The front half of a keypad terminal's case enters a 167 × 91 mm cut-out in a steel panel up to 3 mm thick. Depths run back from the panel's rear face, x and y from the cut-out's centre: foam fills the first 2 mm round the cut-out, the display's bezel starts at 2.5, the 172 × 96 board's face lies at 4.7, and a cover closes the case at 23.2 on screws at (±81.6, ±43.4), where its sleeves reach in to meet the housing's posts at 12.7. Rubber keys 10.6 tall pass through at y 9.5, −4.2, −17.9, −31.6 and x 68.6, 49.4, 35.4, 21.4, 3, −39.6, some larger, one absent, and two at y 31.3, x 68.6 and 50.4; their 1 mm mat lies on the board, seals on the housing's floor with a 1.5 mm rim round its edge, and must be held down between keys. A 103 × 17 × 1.5 pane sits flush over a 99 × 13 view at (−17, 31.3). It bears a 50 N lean at 0 to 50 °C; 5,000 a year, from straight-pull moulds.

The many posts, ribs and openings all run front to back, so one straight-pull injection moulding in ABS makes them together. Walls are 2 mm with 1 to 2° of draft outside.

A raised frame of 165.8 × 89.6 mm enters the cut-out with at least 0.6 mm a side, enough for ABS to outgrow steel at 50 °C. The ledge round it takes the foam.

Fourteen posts, 4.6 mm at the root, carry the board; their 1.8 mm bores stop at least 1.2 mm short of the outer face, so no screw opens a leak. Ribs 1 mm thick run between the keys and reach 0.1 mm into the mat's thickness to pinch it.

The pane's recess leaves a 1 mm ledge, where the wall steps back 0.5 mm to make room. That leaves 1.9 mm to the bezel. A 1.2 mm beam below the view runs back to the board and shares the lean.

CAD program (CadQuery, mm):

```python
"""Front housing.

z runs back from the key tops, which lie 4.5 mm in front of the panel's rear face.
Seen from the front, y runs up and x to the left.
"""

import math

import cadquery as cq

CASE_L, CASE_W, CASE_H, CASE_R = 180.4, 104.2, 26.9, 8
WALL = 2
RIB, ROOT_R, DRAFT, BORE_DRAFT = 1.2, 0.5, 1, 0.5
FRONT_Z, FACE_Z, LEDGE_Z = 0.8, 2.6, 6.5  # raised frame, key face and gasket ledge, from the key tops
REAR_Z = FRONT_Z + CASE_H
FLOOR_Z, SHELF_Z, COVER_Z = FACE_Z + WALL, LEDGE_Z + WALL, REAR_Z - WALL
FRAME_L, FRAME_W, FRAME_R, FRAME_BAR, CROSS_BAR_Y = 165.8, 89.6, 3.5, 2.6, 18.2
FIELD_L, FIELD_W = FRAME_L - 2 * FRAME_BAR, FRAME_W - 2 * FRAME_BAR
CASE_SCREW_X = 81.6
CASE_SCREW_Y = 43.4
CASE_SCREWS = [(i * CASE_SCREW_X, j * CASE_SCREW_Y) for i in (-1, 1) for j in (-1, 1)]
CASE_POST_D = 5.4
CASE_PILOT = 2.1
CASE_POST_Z = 17.2
SEAT_PITCH, SEAT_Y = 45, 49.8  # ribs under the cover's long edges
KEY_L, KEY_W, KEY_R, DIGIT_L, CLEAR_L, SCROLL_W, KEY_PLAY = 12.2, 10.6, 1.3, 9.6, 19.2, 13.4, 0.35
ROW_PITCH, DIGIT_PITCH, DISPLAY_Y = 13.7, 14, 31.3
ENTER_W = KEY_W + ROW_PITCH
ROWS = [9.5 - n * ROW_PITCH for n in range(4)]
DIGIT_XS = [49.4 - n * DIGIT_PITCH for n in range(3)]
COMMAND_X, SCROLL_X, FUNCTION_XS = 68.6, 50.4, (3, -39.6)
PLAIN_KEYS = [  # place, length, width
    *[((x, DISPLAY_Y), KEY_L, SCROLL_W) for x in (COMMAND_X, SCROLL_X)],
    *[((COMMAND_X, y), KEY_L, KEY_W) for y in ROWS[:2]],
    ((COMMAND_X, ROWS[2] - ROW_PITCH / 2), KEY_L, ENTER_W),
    *[((x, y), DIGIT_L, KEY_W) for y in ROWS for x in DIGIT_XS],
    ((FUNCTION_XS[0] - (CLEAR_L - KEY_L) / 2, ROWS[3]), CLEAR_L, KEY_W)]
LIT_KEYS = [((x, y), KEY_L, KEY_W) for x in FUNCTION_XS for y in ROWS[:3]]
KEYS = PLAIN_KEYS + LIT_KEYS
BOARD_Z = 9.2
RIB_XS, ROW_GAPS = (58.4, 42.4, 28.4, 12.9, -6, -28), [y - ROW_PITCH / 2 for y in ROWS[:3]]
MAT_POSTS = [(RIB_XS[3], ROW_GAPS[0]), (RIB_XS[3], ROW_GAPS[2]), (RIB_XS[5], ROW_GAPS[1]), (RIB_XS[0], CROSS_BAR_Y),
             (RIB_XS[0], ROW_GAPS[1]), (-22, 11)]
BOARD_SCREWS = [*MAT_POSTS, (-47, -33), (-70, 9), (49, 42.7), *[(x, -FIELD_W / 2) for x in (-68, -8, 40)],
                *[(FIELD_L / 2, y) for y in (-28, 28)]]  # round the keymat's seal and at both ends of each connector on the board
BOARD_POST_D = 4.6
POST_LEAD = 0.3
BOARD_PILOT = 1.8
MAT_OUTLINE = [(77.4, -39.6), (77.4, 40.4), (36.7, 40.4), (36.7, 17.5), (-48.4, 17.5), (-48.4, -25.9), (-12.5, -25.9), (-12.5, -39.6)]
MAT_T = 1
MAT_RIB, MAT_PINCH = 1, 0.1
RIM_T = 1.5
MAT_Z = BOARD_Z - MAT_T
DISPLAY_AT, VIEW_L, VIEW_W = (-17, DISPLAY_Y), 99, 13  # the housing's opening is the module's viewing area
WINDOW_L, WINDOW_W, WINDOW_R, WINDOW_T, WINDOW_PLAY = VIEW_L + 4, VIEW_W + 4, 1, 1.5, 0.2
WINDOW_LEDGE_Z, BEAM_Y, BEAM_XS = FLOOR_Z + 0.5, 19, (-82, 31)


def facing(z0, z1):
    return cq.Workplane(cq.Plane(origin=(0, 0, z0), xDir=(1, 0, 0), normal=(0, 0, z1 - z0)))


def at_height(z):
    return cq.selectors.BoxSelector((-CASE_L, -CASE_W, z - 0.01), (CASE_L, CASE_W, z + 0.01))


def roots(body, z):
    """The edges at which posts and bosses stand on the largest face at that height."""
    face = max(body.faces(at_height(z)).vals(), key=lambda f: f.Area())
    return [edge for wire in face.innerWires() for edge in wire.Edges()]


def block(length, width, radius, z0, z1, angle=DRAFT, grow=0):
    """A rounded block that has its sizes, plus grow a side, at z0 and narrows toward z1."""
    outline = cq.Sketch().rect(length + 2 * grow, width + 2 * grow).vertices().fillet(radius + grow)
    return facing(z0, z1).placeSketch(outline).extrude(abs(z1 - z0), taper=angle)


def peg(d, z0, z1, angle=BORE_DRAFT):
    """A round post or bore that is d across at z0 and narrows toward z1."""
    end_r = d / 2 - abs(z1 - z0) * math.tan(math.radians(angle))
    return cq.Workplane("XZ").polyline([(0, z0), (d / 2, z0), (end_r, z1), (0, z1)]).close().revolve()


def at_points(points, solid):
    return cq.Workplane("XY").pushPoints(points).eachpoint(solid.val())


def key_opening(length, width):
    return block(length, width, KEY_R, FLOOR_Z, FACE_Z, grow=KEY_PLAY)


def mat_ribs():  # they pinch the keymat onto the board between the keys, so that the feet of the rubber webs that carry the keys can't spread
    clear = ROW_PITCH - KEY_W - MAT_RIB
    inset = RIM_T + 1
    right, top = MAT_OUTLINE[1][0] - inset, MAT_OUTLINE[1][1] - inset
    step_x, step_y = MAT_OUTLINE[3][0] + inset, MAT_OUTLINE[3][1] - inset
    left, heel_y = MAT_OUTLINE[5][0] + inset, MAT_OUTLINE[5][1] + inset
    heel_x, bottom = MAT_OUTLINE[7][0] + inset, MAT_OUTLINE[7][1] + inset
    lengthwise = [  # y, from x, to x
        (CROSS_BAR_Y, step_x, right),
        (ROW_GAPS[0], left, right),
        (ROW_GAPS[1], left, right),
        (ROW_GAPS[2], heel_x, COMMAND_X - (KEY_L + clear) / 2)]  # ends at the enter key
    crosswise = [  # x, from y, to y
        (RIB_XS[0], bottom, top),
        (RIB_XS[1], bottom, top),
        (RIB_XS[2], bottom, step_y),
        (RIB_XS[3], bottom, step_y),
        (RIB_XS[4], ROW_GAPS[2], step_y),  # ends above the clear key
        (RIB_XS[5], heel_y, step_y)]
    height = MAT_Z + MAT_PINCH - FLOOR_Z
    ribs = cq.Workplane("XY", origin=(0, 0, FLOOR_Z))
    for y, x0, x1 in lengthwise:
        ribs = ribs.moveTo((x0 + x1) / 2, y).rect(x1 - x0, MAT_RIB).extrude(height, taper=BORE_DRAFT)
    for x, y0, y1 in crosswise:
        ribs = ribs.moveTo(x, (y0 + y1) / 2).rect(MAT_RIB, y1 - y0).extrude(height, taper=BORE_DRAFT)
    return ribs


def board_post():  # its chamfer leads into the keymat's hole
    slope = math.tan(math.radians(BORE_DRAFT))
    lead_z = BOARD_Z - POST_LEAD
    lead_r = BOARD_POST_D / 2 - (lead_z - FLOOR_Z) * slope
    top_r = BOARD_POST_D / 2 - (BOARD_Z - FLOOR_Z) * slope - POST_LEAD
    return (
        cq.Workplane("XZ")
        .polyline([(0, FLOOR_Z), (BOARD_POST_D / 2, FLOOR_Z), (lead_r, lead_z), (top_r, BOARD_Z), (0, BOARD_Z)])
        .close()
        .revolve()
    )


def housing_outside():
    """The housing before it is hollowed: body, raised frame, two sunken fields and the window's recess."""
    body = block(CASE_L, CASE_W, CASE_R, REAR_Z, LEDGE_Z).faces("<Z").edges().fillet(1)
    body = body.union(block(FRAME_L, FRAME_W, FRAME_R, LEDGE_Z, FRONT_Z, 2))
    for low, high in ((-FIELD_W / 2, CROSS_BAR_Y - FRAME_BAR / 2), (CROSS_BAR_Y + FRAME_BAR / 2, FIELD_W / 2)):
        field = block(FIELD_L, high - low, 1.2, FRONT_Z, FACE_Z, 2)
        body = body.cut(field.translate((0, (low + high) / 2, 0)))
    body = body.faces("<Z").edges().fillet(0.5)
    recess = block(WINDOW_L, WINDOW_W, WINDOW_R, FACE_Z, FACE_Z + WINDOW_T, grow=WINDOW_PLAY)
    return body.cut(recess.translate((*DISPLAY_AT, 0)))


housing = (
    housing_outside()
    .cut(block(CASE_L, CASE_W, CASE_R, REAR_Z, SHELF_Z, grow=-WALL))
    .cut(block(FIELD_L, FIELD_W, 1.2, SHELF_Z, FLOOR_Z, grow=0.6))
)
for z in (SHELF_Z, FLOOR_Z):
    housing = housing.edges(at_height(z)).fillet(ROOT_R)
housing = housing.union(at_points(BOARD_SCREWS, board_post()))
housing = housing.newObject(roots(housing, FLOOR_Z)).fillet(ROOT_R)

# the wall steps back behind the window's recess
window_step = block(WINDOW_L, WINDOW_W, WINDOW_R, FLOOR_Z, WINDOW_LEDGE_Z, grow=1.4)
housing = housing.union(window_step.translate((*DISPLAY_AT, 0)))

# a beam along the display bears on the board and keeps the face off the glass
beam = block(BEAM_XS[1] - BEAM_XS[0], RIB, 0.4, FLOOR_Z, BOARD_Z, BORE_DRAFT)
housing = housing.union(beam.translate((sum(BEAM_XS) / 2, BEAM_Y, 0)))

housing = housing.union(mat_ribs())
housing = housing.cut(at_points(BOARD_SCREWS, peg(BOARD_PILOT, BOARD_Z, FACE_Z + RIB)))

seat = block(1.4, 3, 0.4, SHELF_Z, COVER_Z, BORE_DRAFT)
housing = housing.union(cq.Workplane("XY").rarray(SEAT_PITCH, 2 * SEAT_Y, 3, 2).eachpoint(seat.val()))

# ties from the posts to the end walls
tie = block(6, RIB, 0.4, SHELF_Z, CASE_POST_Z - 1, BORE_DRAFT)
housing = housing.union(
    cq.Workplane("XY").rarray(CASE_SCREW_X + CASE_L / 2, 2 * CASE_SCREW_Y, 2, 2).eachpoint(tie.val())
)

housing = housing.union(at_points(CASE_SCREWS, peg(CASE_POST_D, FLOOR_Z, CASE_POST_Z)))
housing = housing.cut(at_points(CASE_SCREWS, peg(CASE_PILOT, CASE_POST_Z, SHELF_Z)))
housing = housing.intersect(housing_outside())

for at, length, width in KEYS:
    housing = housing.cut(key_opening(length, width).translate((*at, 0)))
housing = housing.cut(block(VIEW_L, VIEW_W, 0.5, WINDOW_LEDGE_Z, FACE_Z).translate((*DISPLAY_AT, 0)))

result = housing
```
